Inside the hub of a cart's castor wheel, something must keep the inner rings of two 6204 bearings (20 x 47 x 14 mm) apart while an M12 axle bolt clamps them with about 20 kN. The shoulders behind the outer rings are 47 mm apart, and the hub's bore between them is 41 mm. Bushes fill the bearings' bores from outside and stop 1 mm short of their inner faces. The bearings are sealed, and the part turns with neither wheel nor tyre. The yearly need is 20.

A plain tube between the inner rings carries the clamp force past the balls. Its length must match the outer shoulders, 47 mm: if it were shorter, tightening the bolt would squeeze the balls sideways.

The bore is 12.5 mm, free over the M12 bolt. The outside is 27 mm, well clear of the 41 mm hub. Half-millimetre chamfers leave a face 26 mm across, which covers the inner ring beyond its 20 mm bore. With 1 mm off for the ring's own chamfer, that contact is about 150 mm², so 20 kN gives 133 MPa, well within 6061-T6. Steel would add weight for nothing.

I turn it from bar in two set-ups, keep the end faces parallel and anodise it.

CAD program (CadQuery, mm):

```python
"""Wheel spacer."""

import cadquery as cq

CASTOR_HUB = 75

SPACER_HALF = CASTOR_HUB / 2 - 14

result = (
    cq.Workplane("XY")
    .workplane(offset=-SPACER_HALF)
    .circle(13.5)
    .circle(6.25)
    .extrude(2 * SPACER_HALF)
    .faces("<Z or >Z")
    .edges(cq.selectors.RadiusNthSelector(-1))
    .chamfer(0.5)
)
```
